Unused output ports on a rack power unit need closing, against fingers and radio noise. Please design the closure; there are six on each unit, so 12,000 a year.

All positions are from the port's centre. The opening is 47 x 13.2 mm. M3 threads lie 29.3 mm to each side. The next port is 70.5 mm along. Ventilation openings that must stay free begin 8.6 mm above and 7.8 mm below. Thin earthing springs line the top and bottom edges of the opening and reach up to 0.9 mm into it; the closure has to press on them with bare metal. The connector sits 5.5 mm behind the panel.

An installer takes it off in the rack, often one-handed, and must not drop any screws. The only load is the springs' push and handling.

The closure is a flat plate held at both ends, stamped from 1.21 mm DC01 in a progressive die, tumbled, electro-galvanised and powder coated with the contact faces masked. The zinc left bare there keeps them from rusting and still conducts to the springs.

The middle is 50 x 14 mm, which covers the opening by 1.5 mm at the ends and 0.4 mm above and below, and leaves the ventilation free. Rounded ears 11 mm high carry the screws. Overall it is 69.6 mm long, 0.9 mm short of the port pitch, so neighbours can be fitted side by side.

Each ear has a 5.5 mm hole for the ferrule of a captive screw, so no screw can drop. A ridge embossed 1.8 mm outward, 43 x 5 mm on its crest, stiffens the span between the screws. Its hollow is 8.6 mm high, which leaves a flat margin of 2.7 mm above and below to press on the earthing springs.

The model, in CadQuery:

```python
"""Port cover."""

import cadquery as cq

T = 1.21
PORT_SCREW_X = 29.3
PLATE_W, PLATE_H, PLATE_EAR, PLATE_BOSS = 50, 14, 11, (43, 5, 1.8)  # port cover
PLATE_CORNER = 1.5
BOSS_CORNER = 2
FERRULE = 5.5
SIDES = (-1, 1)


def boss(length, width, rise, corner):
    """The shape of an emboss, on z = 0; its hollow is the same shape, one sheet lower."""
    outline = (
        cq.Sketch()
        .rect(length + 2 * rise, width + 2 * rise)
        .vertices()
        .fillet(corner + rise)
    )
    return cq.Workplane("XY").placeSketch(outline).extrude(rise, taper=45)


ridge = boss(*PLATE_BOSS, BOSS_CORNER)
ears = cq.Workplane("XY").slot2D(2 * PORT_SCREW_X + PLATE_EAR, PLATE_EAR).extrude(T)
plate = (
    cq.Workplane("XY")
    .rect(PLATE_W, PLATE_H)
    .extrude(T)
    .edges("|Z")
    .fillet(PLATE_CORNER)
    .union(ears)
    .faces("<Z")
    .workplane(origin=(0, 0, 0))
    .pushPoints([(s * PORT_SCREW_X, 0) for s in SIDES])
    .hole(FERRULE)
    .union(ridge.translate((0, 0, T)))
    .cut(ridge)
)

result = plate
```
